Under the tail of a round floor robot, 162 mm in radius, this part carries a wet cloth 5 mm thick, held by two tapes of 20 × 130 × 2 mm; the owner pulls it off with about 20 N. Measured back and sideways from the robot's centre and up from the floor, the robot's underside lies at 13 mm or more, with 4.2 mm holes at (70, ±50) and slots, 3 mm long and 9 mm across, at (101.5, ±80.5), where its upper face rises outward from 15.5 to 16.8 mm; a 7 mm wide water channel at 56 back hangs down to 10 mm, and its nozzles at ±24 and ±72 reach 8.5 mm. The roller's opening ends 26.5 back, and wheel housings stand beyond ±93 as far as 38.5 back. The cloth presses with up to 7 N and meets 20 mm sills; 100,000 a year.

The plate is a shallow tray, open at the top. Its 1.6 mm rim bears on the robot's underside where that lies at 13 mm, and the hollow clears the water channel. The base is 2.5 mm thick and lies 3.8 mm above the floor, so the 5 mm cloth is squeezed by 1.2 mm and wipes with pressure.

ABS is stiff, stands water and bends enough for snap hooks. It is injection moulded. The two hooks overlap the slots' edges by about 0.6 mm, and their ramps let go under the pull. Windows beneath the barbs let the mould form them without slides. Two 4 mm pegs locate the plate.

Ahead of the cloth a ramp of 33°, 184 mm wide, rides up on sills. Its lip hangs 1.5 mm below the base and shields the cloth's front edge.

The tapes lie in pockets 2 mm deep, so the cloth stays flat. Four 7 mm holes let the drops through.

The model, in CadQuery:

```python
"""Mop plate."""

import math
import cadquery as cq


def both(*points):
    """Each point, on the left and on the right side."""
    return [(x, side * y) for x, y in points for side in SIDES]


SIDES = (-1, 1)
DRAFT = 0.6
SHUT_OFF = 3.5  # lean of a hidden edge along which the halves of a mould meet
THICK = 2.5
RIB = 1.4
CORNER_R = 1
SNAP_W = 8.3  # a hook whose barb is formed through a window, at its plate's far face
FLOOR_Z = 13
FLAT_R = 130
RAMP = 0.38
FLOOR_TOP = FLOOR_Z + THICK
DRIP = (56, 97.5)
NOZZLES = both((DRIP[0], 24), (DRIP[0], 72))
MOP, MOP_R, MOP_FRONT_X, MOP_Z, MOP_SNAP, MOP_PEGS = (52, 0), 104, 46, 3.8, (101.5, 80.5), both((70, 50))
MOP_RAMP_X, MOP_RAMP_HALF, MOP_LIP_Z = 27.5, 92, 2.3
TAPES, TAPE_SIZE, TAPE_T = [(74, 0), (116, 0)], (20, 130), 2


def underside_z(r):
    return FLOOR_Z + max(r - FLAT_R, 0) * RAMP


def at(z):
    """A level workplane at height z."""
    return cq.Workplane("XY", origin=(0, 0, z))


def across(points, y, half):
    """The outline through (x, z), extruded to both sides of y."""
    return cq.Workplane("XZ", origin=(0, y + half, 0)).polyline(points).close().extrude(2 * half)


def rounded_rects(w, h, centres, r):
    return cq.Sketch().push(centres).rect(w, h).reset().vertices().fillet(r)


def mop_outline(z, inset=0):
    """A half disc whose corners, of radius 6, run into a straight front."""
    x, r, front = MOP[0], MOP_R - inset, MOP_FRONT_X + inset
    corner_y = MOP_R - 6
    return (
        at(z)
        .moveTo(x, -r)
        .threePointArc((x + r, 0), (x, r))
        .tangentArcPoint((front, corner_y), relative=False)
        .lineTo(front, -corner_y)
        .tangentArcPoint((x, -r), relative=False)
        .close()
    )


def mop_hook_z():
    return underside_z(math.hypot(MOP_SNAP[0] + 1.5, MOP_SNAP[1] + 4)) + THICK


def under_mop_ramp():
    """All that lies under the ramp of 33 degrees at the plate's leading edge."""
    return across(
        [(MOP_RAMP_X - 3, FLOOR_Z + 1.2), (MOP_RAMP_X - 3, 0), (MOP_FRONT_X - 3.2, 0), (MOP_FRONT_X - 3.2, MOP_LIP_Z)],
        0,
        MOP_R,
    )


def make_mop_plate():
    """A ramp lifts it over sills, the tapes lie sunk in its underside, and the nozzles drip through it on to the pad. Two ramped hooks let go under a pull of about 20 N."""
    z1, (x, y), hook_z, (w, length), front = MOP_Z + THICK, MOP_SNAP, mop_hook_z(), TAPE_SIZE, MOP_FRONT_X

    # tray
    plate = mop_outline(MOP_Z).extrude(FLOOR_Z - MOP_Z, taper=DRAFT)
    cavity = mop_outline(FLOOR_Z, 1.6).extrude(z1 - FLOOR_Z, taper=DRAFT).faces("<Z").edges().fillet(CORNER_R)
    plate = plate.cut(cavity)

    # ramp and its ribs
    ramp = across(
        [
            (MOP_RAMP_X, FLOOR_Z),
            (MOP_RAMP_X, MOP_LIP_Z),
            (front - 0.3, MOP_LIP_Z),
            (front - 0.2, MOP_Z),
            (front + 1, MOP_Z),
            (front + 1, MOP_Z + RIB),
            (front - 4, MOP_Z + RIB),
            (MOP_RAMP_X + 2.4, FLOOR_Z),
        ],
        0,
        MOP_RAMP_HALF,
    )
    ramp = ramp.edges(cq.selectors.NearestToPointSelector((front - 4, 0, MOP_Z + RIB))).fillet(2)
    plate = (
        plate.union(ramp)
        .edges(cq.selectors.NearestToPointSelector((front, 0, MOP_Z + RIB)))
        .fillet(RIB / 2)
    )
    ribs = (
        cq.Workplane("XY", origin=((front + MOP_RAMP_X) / 2 + 1, 0, MOP_Z + 1))
        .rarray(1, 44, 1, 5)
        .rect(front - MOP_RAMP_X, RIB)
        .extrude(FLOOR_Z - 0.5 - (MOP_Z + 1), taper=DRAFT)
    )
    plate = plate.union(ribs).cut(under_mop_ramp())

    # tapes
    frames = at(z1).placeSketch(rounded_rects(w + 5, length + 5, TAPES, 2.5)).extrude(TAPE_T - 0.5, taper=DRAFT)
    recesses = (
        at(MOP_Z)
        .placeSketch(rounded_rects(w + 1.6, length + 1.6, TAPES, 1))
        .extrude(TAPE_T, taper=DRAFT)
        .faces(">Z")
        .edges()
        .fillet(0.7)
    )
    plate = plate.union(frames).cut(recesses)

    # pegs
    peg_top = FLOOR_TOP - 0.2
    pegs = at(peg_top).pushPoints(MOP_PEGS).circle(4 / 2).extrude(z1 - peg_top, taper=-DRAFT)
    bores = at(peg_top).pushPoints(MOP_PEGS).circle(1.6 / 2).extrude(z1 + 3 - peg_top, taper=DRAFT)
    plate = plate.union(pegs).cut(bores)

    # hooks
    hook = across(
        [
            (x - 0.1, z1 - 1),
            (x + 1.3, z1 - 1),
            (x + 1.3, hook_z - 0.15),
            (x + 2.1, hook_z + 0.5),
            (x + 2.1, hook_z + 0.9),
            (x + 1.1, hook_z + 3),
            (x + 0.05, hook_z + 3),
        ],
        y,
        5,
    ).intersect(at(MOP_Z).center(x, y).rect(9, SNAP_W).extrude(30 - MOP_Z, taper=SHUT_OFF))
    plate = plate.union(hook).union(hook.mirror("XZ"))

    # windows and drip holes
    windows = at(MOP_Z).pushPoints(both((x + 2.3, y))).rect(2, 8).extrude(THICK, taper=DRAFT)
    drips = at(MOP_Z).pushPoints(NOZZLES).circle(7 / 2).extrude(THICK)
    return plate.cut(windows).cut(drips)


result = make_mop_plate()
```
